This part closes a servo motor's encoder to IP65 and lets its lead out. Heights run back from the bracket's rear face, about 78 mm square; x and y from the shaft axis.
- Gasket: 1 mm foam, to be squeezed by a third
- Screws, each with a twin across the axis: M3 at (−21.3, 35.3), M2 at (−35.3, −21.6)
- Bracket screw heads, 7 mm across and 1 mm proud, at (−35.5, 21) and every 90°
- Corners open for a driver to M5 bolts at (±31.8, ±31.8)
- Spinning screw head up to 11.6 mm; above it a 1.2 mm steel shield, 64 mm across, dished by 1.8 mm, on M2 screws with 4 × 0.3 mm sealing washers at (−10, 34.6) and opposite
- Lead: 4.7 mm across, 5.1 mm over its crimped ferrule, whose 6.8 mm flange lies under the grommet; leaves at y 45.7, height 4.4 mm, leaning 20° forward; 7.8 mm grommet, 3 mm deep with the flange; cap on two 2.2 mm tapping screws, 14.4 mm apart
- About 95 °C; 100,000 a year

A deep, closed shape with many screw points suits injection moulding. PBT with 30 per cent glass stands the heat, and its V0 grade is flame-retardant. Walls are 1.8 mm with 1.5° of draft. Round the cores at the bracket screws, and in the ears under the M3 screws' heads, the plastic is up to 4 mm thick, and the web in the lead's tower is 6 mm thick, which lengthens cooling and may leave sinks or voids.

Collars 0.65 mm long reach through the gasket round each screw. They stop on the metal and fix the squeeze at 0.35 mm, so long as the screws don't crush them. Their ends have 8.7 mm² at the M3 screws and 7.3 mm² at the M2 screws. Torques of 0.2 and 0.1 N m, or about 330 and 250 N, press them with 38 and 34 MPa, and are the limit. The 0.5 N m that is usual for M3 would give 96 MPa, too much for PBT at 95 °C. Notches clear the bracket's screw heads, and the recessed corners leave the driver's way open.

The roof rises 2 mm in the middle, so that the dished shield fits and the spinning head stays clear below. Under the roof the inside radius is 0.9 mm, but only 0.25 mm at the shield's two ears, which must lie flat.

The lead leaves through a tower 20.6 mm wide, cored on both sides of the web that takes the cap's screws. A slide forms its top and the grommet's seat. The two slanted pilot holes don't lie in any mould direction, so they are drilled in a jig.

CAD program (CadQuery, mm):

```python
"""Encoder cover. Z runs back along the shaft from the motor's mounting face, so the bracket's rear face lies at Z = 79.3; Y is upright."""

import cadquery as cq
from math import cos, radians, sin

FLANGE = 80
RECESS = 13.6
RECESS_R = 6.3
BAND_R = 4.3
TIE_SCREW = (-35.5, 21)
BRACKET_END = 79.3
NOTCH, NOTCH_R = [(-46, 13.8), (-32.4, 17.4), (-27, 31.8), (-46, 31.8)], 4.2  # round each bracket screw
COVER_GASKET_T, COVER_SQUEEZE, STOP_WALL = 1, 0.35, 0.7  # collars round the screws set each gasket's squeeze
COVER_AT = BRACKET_END + COVER_GASKET_T - COVER_SQUEEZE
COVER_END, COVER_W, COVER_DRAFT, COVER_EDGE = 93.4, 79, 1.5, 0.9
CROWN_END, CROWN_D, CROWN_FOOT_D = 95.4, 50, 56
NOTCH_END, EAR_END, EAR_CORNER, EAR_R = 81.6, 83.7, (-17.3, 30.2), 3.5
SHORT_SCREW, LONG_SCREW, SHIELD_SCREW = (-21.3, 35.3), (-35.3, -21.6), (-10, 34.6)  # each has a twin across the axis
COVER_WALL, SHORT_HOLE, LONG_HOLE, SEAL_WASHER_D, SEAL_WASHER_T = 1.8, 3.5, 2.8, 4, 0.3
ROOM_CORNER_R, ROOF_R, EAR_SEAT_R = 1.5, COVER_WALL / 2, 0.25  # inside radii: between the walls, under the roof, at the shield's ears
TOWER_W, TOWER_TILT, TOWER_X, TOWER_Y, TOWER_NOSE_R = 20.6, 20, 83.7, 45.7, 5.5
TOWER_BACK, TOWER_STEP, TOWER_INSET = 5.7, 2, 0.3
CAP_SCREW = 7.2
GLAND_X = 84.2
GLAND_D = 7.8
GLAND_DEPTH = 3
LEAD_WAY_X = 85.2
LEAD_HOLE = 5.6
TOWER_WEB = (82.3, 88.3)
PILOT_HOLE, PILOT_DEPTH = 1.8, 7  # for tapping screws 2.2
SHIELD_T = 1.2
SHIELD_EAR_R = 2.5
SHIELD_PLAY = 0.3
TOWER = cq.Plane(
    origin=(0, TOWER_Y, TOWER_X),
    xDir=(1, 0, 0),
    normal=(0, cos(radians(TOWER_TILT)), -sin(radians(TOWER_TILT))),
)


def level(z):
    return cq.Workplane("XY", origin=(0, 0, z))


def around(point, count):
    """The point, repeated evenly round the axis."""
    x, y = point
    angles = [radians(360 * k / count) for k in range(count)]
    return [(x * cos(a) - y * sin(a), x * sin(a) + y * cos(a)) for a in angles]


def rounded_rects(places, width, height, r):
    return cq.Sketch().push(places).rect(width, height).reset().vertices().fillet(r).reset()


def body_outline(width):
    """The square with four recessed corners that housing, bracket and cover share."""
    inset = (FLANGE - width) / 2
    w, b = width / 2, width / 2 - RECESS
    points = [
        (w, -b), (w, b), (b, b), (b, w), (-b, w), (-b, b),
        (-w, b), (-w, -b), (-b, -b), (-b, -w), (b, -w), (b, -b), (w, -b),
    ]
    return (
        cq.Sketch()
        .polygon(points)
        .vertices(">X or <X or >Y or <Y")
        .fillet(BAND_R - inset)
        .reset()
        .vertices(cq.selectors.BoxSelector((-b - 1, -b - 1, -1), (b + 1, b + 1, 1)))
        .fillet(RECESS_R + inset)
        .reset()
    )


def screw_notches(height, taper=0):
    profile = (
        cq.Sketch()
        .polygon([*NOTCH, NOTCH[0]])
        .vertices(cq.selectors.NearestToPointSelector((0, 0, 0)))
        .fillet(NOTCH_R)
        .reset()
    )
    notch = level(COVER_AT).placeSketch(profile).extrude(height, taper=taper)
    pair = notch.union(notch.rotate((0, 0, 0), (0, 0, 1), 90))
    return pair.union(pair.rotate((0, 0, 0), (0, 0, 1), 180))


COVER_HOLES = {SHORT_HOLE: around(SHORT_SCREW, 2), LONG_HOLE: around(LONG_SCREW, 2)}


def stop_collar(hole, height):
    """A collar under a screw hole, which reaches through the gasket to the metal."""
    return (
        cq.Workplane("XZ")
        .polyline([
            (hole / 2, 0),
            (hole / 2 + STOP_WALL, 0),
            (hole / 2 + STOP_WALL - 0.02, -height),
            (hole / 2 + 0.02, -height),
        ])
        .close()
        .revolve(360, (0, 0, 0), (0, 1, 0))
    )


def ear_recesses():
    return rounded_rects(around((EAR_CORNER[0] - 8, EAR_CORNER[1] + 8), 2), 16, 16, EAR_R)


def tower_pockets(height):
    """The tower is cored out on both sides of the web that takes the cap's screws"""
    places = [(side * 6.4, COVER_W / 2 + 0.1 + height / 2) for side in (-1, 1)]
    return rounded_rects(places, 4.4, height, 0.8)


def cover_hollows():
    """All that is open toward the bracket: the room, one wall inside the outline, then notches and screw holes."""
    inside = COVER_END - COVER_WALL
    long_corners = rounded_rects(around((LONG_SCREW[0] + 1.8 - 5, LONG_SCREW[1] + 1.8 - 5), 2), 10, 10, 1.2)
    plate = (
        level(COVER_AT)
        .placeSketch(body_outline(COVER_W))
        .extrude(-1)
        .cut(screw_notches(-1))
        .cut(level(COVER_AT).placeSketch(ear_recesses()).extrude(-1))
        .cut(level(COVER_AT).placeSketch(long_corners).extrude(-1))
    )
    room = (
        plate.faces(">Z")
        .wires()
        .toPending()
        .offset2D(-COVER_WALL - ROOM_CORNER_R)
        .offset2D(ROOM_CORNER_R)
        .extrude(inside - COVER_AT, combine=False, taper=COVER_DRAFT)
        .faces(">Z")
        .edges()
        .fillet(ROOF_R)
    )
    # the roof's radius is smaller at the shield's ears, so that they lie flat
    ear_seats = (
        level(inside - SHIELD_T)
        .pushPoints(around(SHIELD_SCREW, 2))
        .circle(SHIELD_EAR_R + SHIELD_PLAY)
        .extrude(SHIELD_T)
        .faces(">Z")
        .edges()
        .fillet(EAR_SEAT_R)
    )
    crown = cq.Solid.makeCone(
        CROWN_FOOT_D / 2 - 0.8, CROWN_D / 2 - 0.8, CROWN_END - COVER_END, cq.Vector(0, 0, inside)
    )
    room = (
        room.union(ear_seats)
        .union(crown)
        .union(screw_notches(NOTCH_END - COVER_AT, taper=3))
        .union(
            level(COVER_AT)
            .placeSketch(tower_pockets(3.4))
            .extrude(TOWER_WEB[0] - COVER_AT, taper=COVER_DRAFT)
        )
    )
    # The corners behind the bracket screws are cored out
    for d, places, end in (
        (4.9, around(TIE_SCREW, 4), inside),
        (SHORT_HOLE, around(SHORT_SCREW, 2), EAR_END),
        (LONG_HOLE, around(LONG_SCREW, 2) + around(SHIELD_SCREW, 2), COVER_END),
    ):
        room = room.union(level(COVER_AT).pushPoints(places).circle(d / 2).extrude(end - COVER_AT, taper=1))
    return room


def tower_block(width, top):
    """What the lead's tower and its cap are cut from: a drafted wedge with a round nose."""
    foot = COVER_W / 2 - 1
    nose = (
        cq.Workplane("XZ", origin=(0, COVER_W / 2 + 0.4, TOWER_X))
        .circle(TOWER_NOSE_R)
        .extrude(-11)
    )
    bounds = (
        cq.Workplane(TOWER)
        .workplane(offset=top)
        .center(0, 50 - TOWER_BACK)
        .rect(100, 100)
        .extrude(-50)
    )
    return (
        level(COVER_AT)
        .center(0, foot + 7)
        .rect(width, 14)
        .extrude(COVER_END - COVER_AT, taper=COVER_DRAFT)
        .union(nose)
        .intersect(bounds)
    )


def gland(top):
    """The grommet's upright seat, between slanted faces that are parallel to the tower's top."""
    slab = cq.Workplane(TOWER).workplane(offset=top).rect(100, 100).extrude(-GLAND_DEPTH - top)
    return (
        cq.Workplane("XZ", origin=(0, TOWER_Y + 3, GLAND_X))
        .circle(GLAND_D / 2)
        .extrude(9, taper=0.6)
        .intersect(slab)
    )


def lead_way():
    way = (
        cq.Workplane("XZ", origin=(0, TOWER_Y - 1.2, LEAD_WAY_X))
        .circle(LEAD_HOLE / 2)
        .extrude(8, taper=0.6)
    )
    return gland(0).union(way)


def cover_moulding():
    tower = (
        tower_block(TOWER_W, -TOWER_STEP)
        .union(tower_block(TOWER_W - 2 * TOWER_INSET, 0))
        .cut(
            level(COVER_END)
            .placeSketch(tower_pockets(5.2))
            .extrude(TOWER_WEB[1] - COVER_END, taper=COVER_DRAFT)
        )
    )
    crown = cq.Solid.makeCone(
        CROWN_FOOT_D / 2, CROWN_D / 2, CROWN_END - COVER_END, cq.Vector(0, 0, COVER_END)
    )
    cover = (
        level(COVER_AT)
        .placeSketch(body_outline(COVER_W))
        .extrude(COVER_END - COVER_AT, taper=COVER_DRAFT)
        .cut(
            level(EAR_END)
            .placeSketch(ear_recesses())
            .extrude(COVER_END - COVER_AT, taper=-COVER_DRAFT)
        )
        .faces(">Z")
        .edges()
        .chamfer(COVER_EDGE)
        .union(crown)
        .union(tower)
        .cut(cover_hollows())
        .cut(lead_way())
    )
    for hole, places in COVER_HOLES.items():
        collar = stop_collar(hole, COVER_AT - BRACKET_END)
        for x, y in places:
            cover = cover.union(collar.translate((x, y, COVER_AT)))
    # seats of the sealing washers
    seats = (
        level(COVER_END)
        .pushPoints(around(SHIELD_SCREW, 2))
        .circle(SEAL_WASHER_D / 2 + 0.2)
        .extrude(-SEAL_WASHER_T, taper=5)
    )
    return cover.cut(seats)


pilot_holes = (
    cq.Workplane(TOWER)
    .pushPoints([(-CAP_SCREW, 0), (CAP_SCREW, 0)])
    .circle(PILOT_HOLE / 2)
    .extrude(-PILOT_DEPTH)
)

result = cover_moulding().cut(pilot_holes)
```
